This is the top skin of a drone's centre wing, from one panel joint to the other: x = -705 to 705 mm, constant chord of 300 mm. The outside must follow a NACA four-digit section, 13% thick, with 4% camber at 40% of the chord. Each face is moved outward evenly toward the trailing edge, the upper one up and the lower one down, by 0.975 mm there, to make room for both skins and their glue line. At the leading and trailing edges it meets the lower skins on the chord line.

Ribs, hardpoints and foam support it from below. Over the pod the free gap is 95 mm between the hardpoints. Behind them, from 241 mm to the trailing edge, it is 151 mm, and there is no lower skin. The supports are all made for a skin 0.9 mm thick plus a glue line. Average air load at 3 g is 0.95 kPa.

Four M6 bolts with 10 mm heads go down through the wing into the pod at x = ±55, at 48 and 224 mm behind the leading edge. The wing sits 4° nose-up on the pod and the bolts stand square to the pod, 50 and 225 mm along it from the leading edge; 48 and 224 mm are where they cross the skin, measured along the chord. They must be reachable from above with the wing finished, and their openings are closed with standard rubber caps for a 13 mm hole. Sun, rain, -15 to 45 °C. We build 60 wings a year.

The skin is large, thin and curved mainly one way, so I vacuum form it from polycarbonate. One simple tool serves every wing, and the sheet is tough enough for handling in the field. It is painted afterwards.

I keep it in one piece, 1,410 mm long, so no seam crosses the top of the wing. It covers the whole chord and stops half a glue line above the chord line, where it meets the lower skins.

At 0.9 mm it relies on what lies beneath. Over the widest gap of 151 mm, the average pressure bends it by 0.00095 x 151² / 12 = 1.8 N·mm per mm of width. That gives about 13 MPa, which polycarbonate carries. How far this strip bulges in a gust is to be tested.

The four 13 mm holes are drilled in a jig after forming. They pass the bolts' 10 mm heads and fit the caps. Each is drilled square to the local surface, so that its cap lies flat.

The model, in FreeCAD:

```python
"""Centre upper skin."""

import math
import FreeCAD as App
import Part
from FreeCAD import Vector

BOND = 0.15  # glue line
INCIDENCE = 4
SKIN = 0.9
THICKNESS, CAMBER, EDGE = 0.13, 0.04, SKIN + BOND / 2
ROOT_CHORD = 300
JOINT_X = 705
HARDPOINT_Y = (50, 225)
POD_BOLT_X = 55
X, Y, Z = Vector(1, 0, 0), Vector(0, 1, 0), Vector(0, 0, 1)
WING_SET = App.Rotation(X, -INCIDENCE)


def pin(d, start, way, length):
    """A boss or a hole: d across, from start along way."""
    return Part.makeCylinder(d / 2, length, start, way)


def foil(chord, inset=0):
    """Points on the upper face of a NACA four-digit section, in the YZ plane."""
    def point(root):
        f = root * root
        half = 5 * THICKNESS * chord * (0.2969 * root - 0.126 * f - 0.3516 * f ** 2 + 0.2843 * f ** 3 - 0.1036 * f ** 4) + EDGE * f
        return Vector(0, f * chord, CAMBER * chord * (1 - ((f - 0.4) / (0.4 if f < 0.4 else 0.6)) ** 2) + half)
    points = []
    for k in range(17):
        root = k / 16
        way = (point(root + 1e-5) - point(root)).normalize() if root else Vector(0, 0, 1)
        points.append(point(root) + Vector(0, way.z, -way.y) * inset)
    return points


def spline(points):
    curve = Part.BSplineCurve()
    curve.interpolate(Points=points, Parameters=[float(k) for k in range(len(points))])
    return curve.toShape()


def band(a, b):
    """The closed outline between two runs of points."""
    return Part.Wire([spline(a), Part.makeLine(a[-1], b[-1]), spline(b), Part.makeLine(b[0], a[0])])


def skin(x0, x1):
    faces = [foil(ROOT_CHORD, inset) for inset in (0, SKIN)]
    outline = band(*([Vector(0, run[0].y, BOND / 2)] + run[1:] for run in faces))
    outline.translate(Vector(x0, 0, 0))
    return Part.Face(outline).extrude(Vector(x1 - x0, 0, 0))


def on_top(y):
    """A place on the wing's back and the normal of its skin there, with y measured on the set wing."""
    back = spline(foil(ROOT_CHORD))
    to_wing = WING_SET.inverted()
    upright = Part.makeLine(to_wing.multVec(Vector(0, y, -100)), to_wing.multVec(Vector(0, y, 100)))
    at = back.distToShape(upright)[1][0][0]
    normal = X.cross(back.tangentAt(back.Curve.parameter(at)))
    return at, normal


BOLT_HOLE = 13


def make_centre_upper_skin():
    holes = []
    for y in HARDPOINT_Y:
        at, normal = on_top(y)
        for x in (POD_BOLT_X, -POD_BOLT_X):
            holes.append(pin(BOLT_HOLE, at + X * x + normal, normal * -1, 4))
    return skin(-JOINT_X, JOINT_X).cut(holes)


result = make_centre_upper_skin()
Part.show(result)
```
